We need the conductor from the last cell's plus pole to the main fuse. It carries up to 100 A inside a closed case.

Take the middle of the pole's top as datum. The pole is aluminium, 16 mm across, with no thread. The fuse bolt, M6, stands 48 mm forward and 9.5 mm to the right. Its seat lies 21 mm below the pole's top. The fuse's tinned copper tag lies on top of your part and reaches 7.5 mm behind the bolt.

The cell's front wall is 31.5 mm forward of the pole, so the drop has to happen between there and the tag. An earthed steel plate stands 25.3 mm to the right of the pole; stay at least 1.5 mm off it. The voltage tap needs an M3 clinch stud 10 mm forward and 10 mm right of the pole.

We need 4,000 a year.

The bar has to join a plain aluminium pole to a bolted fuse that sits lower and to one side. Aluminium 1050 welds to the aluminium pole and bends easily. It is stamped from 2 mm strip and stepped on a brake.

At 30 mm wide, the bar covers the 9.5 mm offset without a sideways jog. The narrowest section is at the bolt hole, (30 − 6.6) × 2 = 46.8 mm², so 100 A gives at most 2.1 A/mm².

The upright leg clears the cell's wall by 3.5 mm, and the lower bend ends 1.5 mm short of the fuse's tag. The right edge clears the earthed plate by 5.8 mm.

A 4 mm hole over the pole shows the welder where it is. The bolted end gets 8 µm of nickel, because bare aluminium oxidises and makes a poor contact with tinned copper. The welded end is masked to keep nickel out of the weld.

The model, in build123d:

```python
"""Plus bar."""

from build123d import *

SHEET = 1.2
FUSE_HOLES = 41
CELL_T = 50
CELL_H = 115
CELL_POLE_H = 3
CELL_POLES = 97
FILM = 0.5
PLACES = 8
CELL_GAP = 1
CELL_PITCH = CELL_T + CELL_GAP
CELL_X = [(k - (PLACES - 1) / 2) * CELL_PITCH for k in range(PLACES)]
ROW_Y = (138, 303)
CRADLE_T = 0.8
CRADLE_FLOOR = SHEET + CRADLE_T
CELL_Z = CRADLE_FLOOR + FILM
CELL_TOP = CELL_Z + CELL_H
BAR_Z = CELL_TOP + CELL_POLE_H
BAR_W = 30
BAR_T = 2
BAR_END = 13
BAR_R = 3
SIGHT_HOLE = 4
STUD_D = 3
STUD_OFF = 10
FILLER_SEAT = 97
SEAT_Z = CELL_Z + FILLER_SEAT
FUSE_X, FUSE_Y = 188, 186  # the fuse's middle
MINUS_AT = (170, ROW_Y[0] - CELL_POLES / 2)
PLUS_BAR_X, BAR_DROP = 183, 12
FILLER_BOLTS = [(FUSE_X, FUSE_Y + FUSE_HOLES / 2), (FUSE_X, FUSE_Y - FUSE_HOLES / 2), MINUS_AT]
M6_HOLE = 6.6


def outline(corners, radius=0):
    """A face through corners (x, y) or (x, y, radius)."""
    if sum(a[0] * b[1] - b[0] * a[1] for a, b in zip(corners, [*corners[1:], corners[0]])) < 0:
        corners = corners[::-1]
    with BuildSketch() as sketch:
        Polygon(*[c[:2] for c in corners], align=None)
        for x, y, *own in corners:
            if r := own[0] if own else radius:
                fillet(sketch.vertices().sort_by_distance((x, y, 0))[0], r)
    return sketch.face()


def bent(middle, thickness, radius):
    """The section of a bent sheet, from the corners of its middle line and the inside radius."""
    ways = [(Vector(b) - Vector(a)).normalized() for a, b in zip(middle, middle[1:])]
    sides = {1: [], -1: []}
    for corner, before, after in zip(middle, [ways[0], *ways], [*ways, ways[-1]]):
        across = Vector(0, 0, 1).cross(before + after) / (1 + before.dot(after))
        turn = before.cross(after).Z
        for side, found in sides.items():
            point = Vector(corner) + across * (side * thickness / 2)
            found.append((point.X, point.Y, 0 if abs(turn) < 1e-9 else radius + thickness * (side * turn < 0)))
    return outline(sides[1] + sides[-1][::-1])


def stepped_line(reach):
    high, low = BAR_T / 2, SEAT_Z - BAR_Z + BAR_T / 2
    return [(-BAR_END, high), (reach - BAR_DROP, high), (reach - BAR_DROP, low), (reach + 9, low)]


def end_stud(pole_y):
    return (STUD_OFF, pole_y + (STUD_OFF if pole_y < 0 else -STUD_OFF))


def end_bar(reach, pole_y, bolt_y):
    """From a pole at x = 0 down to the fuse bolt, where its plated end is clamped to tinned copper with 5 N m.

    x runs forward and y to the right, as seen from the front. z = 0 is the pole's top, y = 0 the bar's middle, 4.5 to the right of the pole's.
    """
    with BuildPart() as bar:
        extrude(Plane.XZ * bent(stepped_line(reach), BAR_T, BAR_T), BAR_W / 2, both=True)
        upright = bar.edges().filter_by(Axis.Z).group_by(Axis.X)
        fillet(upright[0] + upright[-1], BAR_R)
        with Locations((0, pole_y)):
            Hole(SIGHT_HOLE / 2)
        with Locations(end_stud(pole_y)):
            Hole(STUD_D / 2)
        with Locations((reach, bolt_y)):
            Hole(M6_HOLE / 2)
    return bar.part


PLUS_POLE_Y = ROW_Y[1] - CELL_POLES / 2
PLUS_BAR = (PLUS_POLE_Y - FILLER_BOLTS[0][1], CELL_X[-1] - PLUS_BAR_X, FUSE_X - PLUS_BAR_X)

result = end_bar(*PLUS_BAR)
```
